Lower half of a toy drone's slide-in battery pack. A PP lid is welded on top. Datum: ground midway between the rotors, y aft, z up.

- Holds a soft lithium cell, 20 × 37 × 8 mm, lying from y 11.7 to 48.7, which may swell 0.9 mm upward.
- Holds a socket 6 wide, 4.4 high and 6 mm long, front at y 2.5, centre at z 9.4, with 1 mm ears 0.85 mm behind its front. It is pushed and pulled at every swap.
- Slides on the frame's floor at z 4.7, between guides at x ±11.5, and stops at y 2.5. The tail wall leans 22° aft.
- The lid's underside is at z 16.15. Its latch, 12 mm wide, underside at z 15.15, dips 0.8 mm to release over the tail end; more than 1.5 mm would overstrain it.
- An opening in the frame's floor, 13 mm wide, y 4 to 42, lets a thumb push the pack out.
- Children handle it. 200,000 a year.

A child's thumb must never reach the soft cell, so the floor is closed.

The tray is an open box in polypropylene with 0.7 mm walls, 22.6 mm wide at its rim. It is tough, welds to the lid and leaves a straight-pull mould.

For the thumb there are two cross grooves, 9 mm long and 0.5 mm deep, ahead of the cell. The floor is 0.5 mm thicker there, so 0.7 mm remains under each groove.

The socket sits in a notch in the front wall, with its ears behind that wall, so the wall pulls it off the plug. A fork steadies its body. A rib between socket and cell takes the push when the pack goes home, so the cell and its leads don't.

At the tail the wall leans like the frame's. A notch 13 mm wide has its floor 1.25 mm below the latch: enough to release it, and a hard stop before it is overstrained.

The part in build123d (millimetres):

```python
"""Battery tray."""

from functools import cache
from math import atan2, cos, degrees, radians, sin, tan
from build123d import *

PP_WALL = 0.7
DRAFT = 1
RIB_DRAFT = 0.6
GAP = 0.1
SPLIT_Z = 29.4  # the frame's rim
TAIL_Y = 59.3
BELLY_Z = 4
STERN_Y = 49
FLOOR_Z = BELLY_Z + PP_WALL
PACK_X = 11.3
PACK_Y = 2.5
PACK_END_Y = 49.8
PACK_WALL = 0.7
CELL_T = 8
CELL_Y = 11.7
CELL_PLAY = 0.5
CELL_SWELL = 0.9
LATCH_W = 12
LATCH_T = 1.7
LATCH_END_Y = 58
BEAM_T = 2.55
LATCH_STOP = 1.25
PACK_TOP_Z = FLOOR_Z + PACK_WALL + CELL_T + CELL_SWELL + BEAM_T
STERN_LEAN = degrees(atan2(TAIL_Y - STERN_Y, SPLIT_Z - BELLY_Z))
GRIPS_Y, GRIP_W, GRIP_L, GRIP_DEPTH = [7.4, 9.6], 1.2, 9, 0.5
PLUG_W = 6
PLUG_H = 4.4
PLUG_Z = 9.4
SOCKET_L = 6


def slope(angle):
    return tan(radians(angle))


def polar(r, angle):
    return r * cos(radians(angle)), r * sin(radians(angle))


def block(x0, x1, y0, y1, z0, z1):
    return Solid.make_box(abs(x1 - x0), abs(y1 - y0), abs(z1 - z0), Plane((min(x0, x1), min(y0, y1), min(z0, z1))))


def rib(x0, x1, y0, y1, root, tip, draft=RIB_DRAFT):
    """A drafted block along z, with the given sizes at its tip."""
    grow = abs(tip - root) * slope(draft)
    with BuildPart() as part:
        with BuildSketch(Plane(((x0 + x1) / 2, (y0 + y1) / 2, root), (1, 0, 0), (0, 0, tip - root))):
            Rectangle(abs(x1 - x0) + 2 * grow, abs(y1 - y0) + 2 * grow)
        extrude(amount=abs(tip - root), taper=draft)
    return part.part


def facet(point, heading, rise, inset=0):
    """The plane of a flat face: its outward normal has this heading from +x and this rise above the level."""
    normal = Vector(*polar(cos(radians(rise)), heading), sin(radians(rise)))
    return Plane(Vector(point) - normal * inset, z_dir=normal)


def facets(point, heading, rise, inset=0):
    """The same face on the left and on the right."""
    return [facet(point, heading, rise, inset), facet((-point[0], *point[1:]), 180 - heading, rise, inset)]


def pack_body(inset):
    """The tray as a full body; its end leans like the tail."""
    x, rim, draft = PACK_X - inset, PACK_TOP_Z - PACK_WALL, DRAFT if inset else RIB_DRAFT
    with BuildPart() as part:
        add(block(-x - 1, x + 1, PACK_Y - 1, LATCH_END_Y, FLOOR_Z + inset, rim))
        for face in (*facets((PACK_X, 0, rim), 0, -draft, inset), facet((0, PACK_Y, rim), -90, -draft, inset), facet((0, PACK_END_Y, FLOOR_Z), 90, -STERN_LEAN, inset)):
            split(bisect_by=face, keep=Keep.BOTTOM)
        fillet([edge for edge in part.edges() if abs(edge.tangent_at().Z) > 0.5], 1.5 - inset)
    return part.part


def pack_notches():
    """The socket's seat, and the notch whose floor stops the latch."""
    rim = PACK_TOP_Z - PACK_WALL
    return [rib(-PLUG_W / 2 - GAP / 2, PLUG_W / 2 + GAP / 2, PACK_Y - 1, PACK_Y + SOCKET_L, rim + 1, PLUG_Z - PLUG_H / 2),
            rib(-LATCH_W / 2 - 0.5, LATCH_W / 2 + 0.5, PACK_END_Y, LATCH_END_Y, rim + 1, PACK_TOP_Z - LATCH_T - LATCH_STOP)]


@cache
def make_battery_tray():
    floor, seat = FLOOR_Z + PACK_WALL, PLUG_Z - PLUG_H / 2
    with BuildPart() as tray_:
        add(pack_body(0))
        add(pack_body(PACK_WALL), mode=Mode.SUBTRACT)
        # Fork for the socket, and the stop between it and the cell
        add(rib(-PLUG_W / 2 - 1, PLUG_W / 2 + 1, PACK_Y + 3.5, PACK_Y + 3.5 + PACK_WALL, floor - GAP, PLUG_Z))
        add(rib(-PLUG_W / 2, PLUG_W / 2, PACK_Y + SOCKET_L + GAP, CELL_Y - CELL_PLAY, floor - GAP, seat + 1))
        add(pack_notches(), mode=Mode.SUBTRACT)
        # The floor is closed; ahead of the cell it is thicker, and has grooves for the thumbnail
        add(rib(-GRIP_L / 2 - PACK_WALL, GRIP_L / 2 + PACK_WALL, GRIPS_Y[0] - GRIP_W, GRIPS_Y[-1] + GRIP_W, floor - GAP, floor + GRIP_DEPTH))
        with BuildSketch(Plane.XY.offset(FLOOR_Z)):
            with Locations(*[(0, y) for y in GRIPS_Y]):
                SlotOverall(GRIP_L, GRIP_W)
        extrude(amount=GRIP_DEPTH, mode=Mode.SUBTRACT)
    return tray_.part


result = make_battery_tray()
```
